- One of two runners on which a 23 kg drone lands, on rough grass with stones.
- Two legs hold it in clamps, 373 mm apart. Each clamp is 24 mm long and will be bored to suit.
- Against tipping, its straight part must reach from 60 mm ahead of the front leg to 100 mm behind the rear one.
- Its front end must ride over a 15 mm stone.
- In a 3 g landing, 340 N can act upward halfway between the clamps.
- Needed: 300 a year.

Between the clamps' faces the free span is 349 mm, so 340 N gives 340 × 349 / 4 = 29.7 N·m. A tube of 12 mm with a 1.5 mm wall has a section modulus of 116 mm³ and sees 256 MPa. That is nearly the yield of 6061-T6, but only about half that of 7075-T6, so I take 7075. A solid bar would weigh 2.3 times as much for 1.5 times the strength.

The straight run is 558 mm long, enough to reach 72 mm ahead of the front leg and 113 mm behind the rear one. The nose then bends up by 25° and runs on for 24 mm, which lifts its underside about 20 mm.

This alloy cracks in tight bends. At 100 mm radius the outer wall stretches by 6 / 100 = 6%, and by about 1% more during bending, because the tube springs back. In the T6 state it may break at 7 to 8%, which leaves no margin. So the tube must be bent freshly quenched, while it is still soft, and aged to T6 afterwards. The tube is painted.

CAD program (FreeCAD, mm):

```python
"""Skid."""

import math

import FreeCAD as App
import Part
from FreeCAD import Vector

SKID_D = 12
SKID_WALL = 1.5
SKID_RUN = 558
SKID_R = 100
SKID_RISE = 25
SKID_NOSE = 24


def sin(a):
    return math.sin(math.radians(a))


def cos(a):
    return math.cos(math.radians(a))


def disc(radius):
    circle = Part.Circle(Vector(0, 0, 0), Vector(-1, 0, 0), radius)
    return Part.Face(Part.Wire(circle.toShape()))


def make_skid():
    section = disc(SKID_D / 2).cut(disc(SKID_D / 2 - SKID_WALL)).Faces[0]
    run = section.extrude(Vector(-SKID_RUN, 0, 0))

    centre = Vector(-SKID_RUN, 0, SKID_R)
    bend_start = section.translated(Vector(-SKID_RUN, 0, 0))
    bend = bend_start.revolve(centre, Vector(0, 1, 0), SKID_RISE)

    bend_end = bend_start.rotated(centre, Vector(0, 1, 0), SKID_RISE)
    nose = bend_end.extrude(Vector(-SKID_NOSE * cos(SKID_RISE), 0, SKID_NOSE * sin(SKID_RISE)))

    return run.multiFuse([bend, nose]).removeSplitter()


result = make_skid()
Part.show(result)
```
